Two identical blocks hold a belt-drive shaft across a machine's base plate, 400 a year. The shaft's axis is 50 mm above the plate and runs in a 6001 bearing (12 x 28 x 8 mm) in each block; shoulders on the shaft stand between the bearings and must not let it wander endways. The belts load a bearing with up to 700 N sideways and 600 N upward. M6 screws come up through the plate 34 mm apart, and at 90 mm height the block carries a sheet guard and a rubber buffer on M6 threads at the same spacing, the buffer taking some 500 N downward. One block also holds an encoder on its outer face by two M3 screws 42 mm apart, level with the shaft.

Sideways pull at 50 mm height is what tries to tip the block: 700 x 50 = 35 N·m. With a 50 mm wide foot, the far screw sits 42 mm from the edge it tips on and sees about 830 N, plus its half of the lift. That is light work for an M6 thread in aluminium.

I mill the block from 6061 flat bar, 12.7 mm thick, which leaves 3.3 mm beside the M6 threads in its edges. The bearing seat is bored to 27.98 mm for a press fit and is 8 mm deep, as deep as the bearing is wide. Behind it a 24.5 mm hole leaves a lip for the outer ring.

The bearings go in from the faces that look at each other, so the shaft's shoulders push them against the lips and the shaft is trapped. Both blocks get the encoder's M3 threads, which keeps them one part.

CAD program (FreeCAD, mm):

```python
"""Bearing block. z = 0 is the shaft's axis, 50 above the plate. The bearing goes in from y = 0"""

import math
import FreeCAD as App
import Part
from FreeCAD import Vector

PLATE_13 = 12.7
PITCH = {3: 0.5, 4: 0.7, 5: 0.8, 6: 1, 8: 1.25, 12: 1}
CORE = {3: 2.5, 4: 3.3, 5: 4.2, 6: 5, 8: 6.8, 12: 11}
LEAD_IN = 0.4
SHAFT_HEIGHT = 50
SHAFT_BEARING = (12, 17.1, 28, 8)
PILLOW_SEAT = SHAFT_BEARING[2] - 0.02
PILLOW_WIDTH = 50
PILLOW_HEIGHT = 90
PILLOW_HOLES = 34
PILLOW_LIP = 24.5
PILLOW_CORNER = 2
ENCODER_EARS = 42
Y, Z = Vector(0, 1, 0), Vector(0, 0, 1)


def grid(across, up, centre=(0, 0)):
    """The corners of a hole pattern; two points if one of its sizes is 0."""
    return sorted({(centre[0] + i * across / 2, centre[1] + j * up / 2) for i in (-1, 1) for j in (-1, 1)})


def holes(shape, axis, points, diameter, start, end):
    """Cuts round holes along an axis, from start to end. The points are (x, z) for "y", (x, y) for "z"."""
    low, length = min(start, end), abs(end - start)
    for u, v in points:
        if axis == "y":
            base, way = Vector(u, low, v), Y
        else:
            base, way = Vector(u, v, low), Z
        shape = shape.cut(Part.makeCylinder(diameter / 2, length, base, way))
    return shape


def blind_threads(shape, axis, points, size, start, depth):
    """Tapped holes from the face at start; the core hole runs on by three pitches."""
    shape = holes(shape, axis, points, size, start, start + depth)
    return holes(shape, axis, points, CORE[size], start, start + depth + math.copysign(3 * PITCH[size], depth))


half, top = PILLOW_WIDTH / 2, PILLOW_HEIGHT - SHAFT_HEIGHT
pillow = Part.makeBox(PILLOW_WIDTH, PLATE_13, PILLOW_HEIGHT, Vector(-half, 0, -SHAFT_HEIGHT))
corners = [
    e for e in pillow.Edges
    if abs(abs(e.CenterOfMass.x) - half) < 1e-6 and abs(e.CenterOfMass.z - top) < 1e-6
]
pillow = pillow.makeFillet(PILLOW_CORNER, corners)

pillow = holes(pillow, "y", [(0, 0)], PILLOW_SEAT, 0, SHAFT_BEARING[3])
pillow = pillow.cut(Part.makeCone(PILLOW_SEAT / 2 + LEAD_IN, PILLOW_SEAT / 2, LEAD_IN, Vector(0, 0, 0), Y))
pillow = holes(pillow, "y", [(0, 0)], PILLOW_LIP, 0, PLATE_13)
pillow = holes(pillow, "y", grid(ENCODER_EARS, 0), 3, 0, PLATE_13)
pillow = blind_threads(pillow, "z", grid(PILLOW_HOLES, 0, (0, PLATE_13 / 2)), 6, -SHAFT_HEIGHT, 14)
pillow = blind_threads(pillow, "z", grid(PILLOW_HOLES, 0, (0, PLATE_13 / 2)), 6, top, -16)

result = pillow
Part.show(result)
```
